The flight controller of a drone must be kept from the rotors' 45 Hz shake. Your tray carries it on four soft mounts, each 0.35 N/mm, with M3 threads at (±44, ±86) mm from the aircraft's centre, nose at −x. Tray and controller together should ring near 15 Hz.

The controller weighs 75 g, measures 80 × 44 mm and has M3 threads in its underside at (−67, 0) and (−3, 0). Three thin signal leads drop from each of its sides, at x = −12, −24 and −36, y = ±54.

Posts and cables leave you x from −94 to 57 and y to ±99. Heavy supply cables also rise behind x = 12 wherever y is within ±48. Thirty a year, indoors under a canopy.

The mass matters here as much as the shape. Four mounts give 1.4 N/mm, and 15 Hz then needs about 0.15 kg, so the tray should weigh about as much as the controller.

A 2 mm sheet of 6061-T6 does that: about 144 cm² of it weighs 78 g, 153 g with the controller, and √(1,400 / 0.153) / 2π = 15.2 Hz. That is a third of the rotors' frequency. It is flat, so I have it laser-cut.

That sum takes the weight as midway between the mounts, and it isn't. The sheet's own centre lies at x = −22 and the controller's at −35, so together they balance at (78 × −22 + 75 × −35) / 153 = −28. On four equal mounts the front pair then carries 82% of the weight, and the tray nods as it bounces, at about 12 and 29 Hz instead of a clean 15. At 45 Hz the faster of these is cut by only some three tenths. The tray can stay as drawn, but the mounts should share the stiffness as they share the weight: 0.57 N/mm for each front one and 0.13 N/mm for each rear one. They still add up to 1.4 N/mm, which brings the bounce back to 15.2 Hz and the nodding down to about 18 Hz.

The outline reaches out to y = ±94, just past the mounts, and tapers toward the nose, where only the controller needs support. Behind the controller it stops at x = 8 for 54 mm either side of the middle, which leaves the supply cables free. Two 40 mm windows at (−24, ±54) let the signal leads drop with room to sway. Six 3.4 mm holes take the M3 screws.

The part in FreeCAD (millimetres):

```python
"""Avionics tray."""

import FreeCAD as App
import Part
from FreeCAD import Vector

CLEAR = {3: 3.4, 4: 4.5, 5: 5.5, 6: 6.6}
TRAY_T, TRAY_DAMPERS = 2, [(x, y) for x in (-44, 44) for y in (-86, 86)]
TRAY_PLAN, TRAY_WINDOW = [(8, 54), (52, 76), (52, 94), (-52, 94), (-78, 26)], ((-24, 54), 40)  # half its outline; place and diameter
PILOT_X = -35
PILOT_SCREW_X = 32


def both_sides(half):
    """An outline that is symmetric about the x axis, from its half at +y."""
    return [*half, *[(x, -y) for x, y in reversed(half)]]


def circles(points, diameter):
    """Cylinders for round holes through the tray."""
    return [Part.makeCylinder(diameter / 2, TRAY_T, Vector(x, y, 0)) for x, y in points]


PILOT_FEET = [(-PILOT_SCREW_X, 0), (PILOT_SCREW_X, 0)]
PILOT_SCREWS = [(PILOT_X + x, y) for x, y in PILOT_FEET]

outline = [Vector(x, y, 0) for x, y in both_sides(TRAY_PLAN)]
flat = Part.Face(Part.makePolygon(outline + outline[:1]))
tray = flat.extrude(Vector(0, 0, TRAY_T))
tray = tray.makeFillet(7, [e for e in tray.Edges if e.BoundBox.ZLength > TRAY_T / 2])
tray = tray.cut(
    circles(TRAY_DAMPERS + PILOT_SCREWS, CLEAR[3])
    + circles(both_sides([TRAY_WINDOW[0]]), TRAY_WINDOW[1])
)

result = tray
Part.show(result)
```
